A toy's small camera head splits in a plane through its pivot; this is the rear half, 100,000 a year. From the pivot, x across, y up, z forward along the lens, in mm:

- Front half: 27 x 18, round cheeks of 16 out to x ±15.75. Screw bosses at (10, 4) and (-10, -4), reached from behind by 1.7 x 7 screws with 3.2 heads; 1.4 mm locating holes at (10, -4) and (-10, 4).
- Pivot pins: 5.2 across, inward to x ±12.4, each with a rubber ring of 5 x 1.5 that must grip.
- Image sensor: 8 x 8, back at z 6.5, with a 7 mm square foam pad, 3 thick, behind it. Keep it pressed forward, and let nothing break when a child pushes the lens with 5 N.
- Ribbon: 7 wide, leaves at y -2.1.
- Yoke: a wall 10.6 behind the pivot and a lid 10 above it. Its window, 14.2 wide, has a lower edge at y -1, with a notch for the ribbon, 7.6 wide, down to y -3.5. These should end the tilt at level and at 45 degrees down.

The swing decides the outline. With square edges, a back 8 mm deep and 18 mm high would sweep a radius of 12 mm and strike the yoke's wall at 10.6. Rounding the upper and lower edges to 6 mm brings the sweep down to about 9.6, which clears wall and lid.

A lug, 13.2 x 2 mm, reaches 13.1 mm behind the pivot. It rests on the window's edge when the head is level and meets the lid at 45 degrees, so one feature makes both stops.

Inside, a fork stands behind the sensor. Its floor squeezes the foam from 3 to 2 mm, which keeps the sensor forward whatever the mouldings' scatter. Its shoulders wait 0.4 mm behind the sensor and take a push on the lens.

Each cheek holds half of a 5.4 mm bearing and of a 7.66 mm seat that squeezes the ring. Two pegs locate the front half. ABS, with 0.9 mm walls, is moulded along the lens axis.

Solid cheeks would be 3.2 mm thick: they would sink round the ring's seat and take some 13 times as long to cool as the walls. So each has a slot cored from behind, from x 13.6 to 14.7 at its bottom, that leaves 0.9 to 1 mm at both faces, and 0.9 mm round the seat and at the split. Inward of the seat's floor 1.5 mm remain as the pin's bearing, and about 2 mm where a screw's tube joins it. These spots cool in 3 to 5 times the walls' time, but lie clear of the ring's squeeze.

The ribbon's slot is 7.6 mm wide, like the yoke's notch: at 7.0 mm it would leave a 7 mm ribbon no room.

The model, in CadQuery:

```python
"""Head back."""

import math
import cadquery as cq

WALL, CASE_WALL = 0.9, 0.9  # of the shells and ribs, and of the small cases
DRAFT = 0.6
PLAY = 0.2  # between mouldings
PILOT_D, CLEAR_D, WELL_D, BOSS_D, SEAT_T = 1.35, 2, 3.6, 3.5, 1.2
TUBE_D = WELL_D + 2 * WALL
FOAM_W = 7
TILT = 45
HEAD_W, HEAD_H, HEAD_FRONT, HEAD_BACK, HEAD_FRONT_R, HEAD_BACK_R = 27, 18, 9.5, 8, 3, 6
CHEEK_D = 16
CHEEK_X = 15.75
HEAD_SCREWS = [(10, 4), (-10, -4)]
SENSOR_W = 8
SENSOR_Z = 6.5
SENSOR_GAP, SENSOR_FOAM_ROOM = 0.4, 2  # from the sensor's back to the fork's shoulders, and to its floor
LUG_W, LUG_T, RIBBON_W, RIBBON_Z = 13.2, 2, 7, -2.1
RING_CORD = 1.5
RING_SEAT = 1.7
RING_SQUEEZE = 0.18
CAP_PIN_D = 5.2
CAP_PIN_X = 12.4
YOKE_LID_Z = 10
LUG_L = YOKE_LID_Z / math.sin(math.radians(TILT)) - LUG_T / 2 / math.tan(math.radians(TILT))


def peg(d, root, tip, at=((0, 0),), draft=DRAFT):
    """A boss, pin or cored hole along z at each location: d across at its tip, wider toward its root."""
    length = abs(tip - root)
    radii = (d / 2 + length * math.tan(math.radians(draft)), d / 2)
    base = cq.Vector(0, 0, min(root, tip))
    if draft:
        solid = cq.Solid.makeCone(*(radii if root < tip else radii[::-1]), length, base)
    else:
        solid = cq.Solid.makeCylinder(d / 2, length, base)
    solid = solid.rotate(cq.Vector(0, 0, 0), cq.Vector(0, 0, 1), 25)
    return cq.Workplane("XY").pushPoints(at).eachpoint(lambda loc: solid.moved(loc))


def rib(length, width, root, tip, at=((0, 0),)):
    """A rib or slot along z at each location: length by width at its tip, wider toward its root."""
    grow = 2 * abs(tip - root) * math.tan(math.radians(DRAFT))
    solid = (
        cq.Workplane("XY", origin=(0, 0, root))
        .rect(length + grow, width + grow)
        .workplane(offset=tip - root)
        .rect(length, width)
        .loft(ruled=True, combine=False)
        .val()
    )
    return cq.Workplane("XY").pushPoints(at).eachpoint(lambda loc: solid.moved(loc))


def pivot_cylinder(r):
    """A cylinder on the pivot axis, longer than the head is wide."""
    return cq.Workplane("ZY", origin=(CHEEK_X + 1, 0, 0)).circle(r).extrude(2 * CHEEK_X + 2)


def head_half(way, inset):
    """The front (1) or back (-1) of the head, with the lens axis on z and the pivot on x."""
    deep, r = (HEAD_FRONT, HEAD_FRONT_R) if way > 0 else (HEAD_BACK, HEAD_BACK_R)
    half = (
        rib(HEAD_W - 0.2 - 2 * inset, HEAD_H - 0.2 - 2 * inset, 0, way * (deep - inset))
        .faces(">Z" if way > 0 else "<Z")
        .edges(">Y or <Y")
        .fillet(r - inset)
    )
    if not inset:
        cheeks = pivot_cylinder(CHEEK_D / 2).intersect(
            rib(2 * CHEEK_X - 0.2, CHEEK_D + 2, 0, way * (CHEEK_D / 2 + 1))
        )
        half = half.union(cheeks)
    return half


def pivot_seats():
    """The bores for the pivot pins, and the seats that squeeze the friction rings onto them."""
    pin_r, ring_r, floor = (CAP_PIN_D + PLAY) / 2, CAP_PIN_D / 2 + RING_CORD * (1 - RING_SQUEEZE), CHEEK_X - RING_SEAT
    return (
        cq.Workplane("XZ")
        .polyline([
            (CAP_PIN_X - 0.4, 0),
            (CHEEK_X + 0.3, 0),
            (CHEEK_X + 0.3, ring_r + 0.6),
            (CHEEK_X - 0.3, ring_r),
            (floor + 0.05, ring_r),
            (floor - 0.05, pin_r),
            (CAP_PIN_X - 0.4, pin_r),
        ])
        .close()
        .revolve(360, (0, 0, 0), (1, 0, 0))
        .mirror("YZ", union=True)
    )


def head_pegs():
    return [(x, -y) for x, y in HEAD_SCREWS]


def head_back_openings():
    return (
        rib(RIBBON_W + 0.6, 1.2, -HEAD_BACK - 1, -HEAD_BACK + 2, [(0, RIBBON_Z)])
        .union(peg(WELL_D, -HEAD_BACK - 1, -SEAT_T, HEAD_SCREWS))
        .union(peg(CLEAR_D, -SEAT_T, 0, HEAD_SCREWS, draft=0))
    )


def cheek_slots():
    """Cored from behind, they leave each cheek a wall at both faces, round the ring's seat and at the split."""
    ring_r = CAP_PIN_D / 2 + RING_CORD * (1 - RING_SQUEEZE)
    inner, outer = HEAD_W / 2 + 0.1, CHEEK_X - CASE_WALL - 0.15  # clear of the head's side, and room for the draft of both faces
    return (
        rib(outer - inner, CHEEK_D + 2, -HEAD_BACK - 1, -CASE_WALL, [((inner + outer) / 2, 0)])
        .cut(pivot_cylinder(ring_r + CASE_WALL))
        .mirror("YZ", union=True)
    )


cavity = (
    head_half(-1, CASE_WALL)
    .cut(peg(TUBE_D, -HEAD_BACK, 0, HEAD_SCREWS))
    .cut(peg(BOSS_D - 1, -HEAD_BACK, 0, head_pegs()))
)

fork = [(0, 1.5)]  # the fork that holds the sensor: its floor presses on a foam pad, and its shoulders take a push on the lens

back = (
    head_half(-1, 0)
    .union(rib(LUG_W, LUG_T, -HEAD_BACK + 0.5, -LUG_L))  # ends the tilt both ways
    .cut(cavity)
    .union(peg(PILOT_D - 0.15, 0, 1.5, head_pegs(), draft=0))
    .union(rib(SENSOR_W + 2.2, 1.2, -HEAD_BACK + 0.5, SENSOR_Z + 1.8, fork))
    .cut(rib(SENSOR_W + PLAY, 2, SENSOR_Z + 2, SENSOR_Z - SENSOR_GAP, fork))
    .cut(rib(FOAM_W + PLAY, 2, SENSOR_Z, SENSOR_Z - SENSOR_FOAM_ROOM, fork))
    .cut(head_back_openings())
    .cut(pivot_seats())
    .cut(cheek_slots())
)

result = back
```
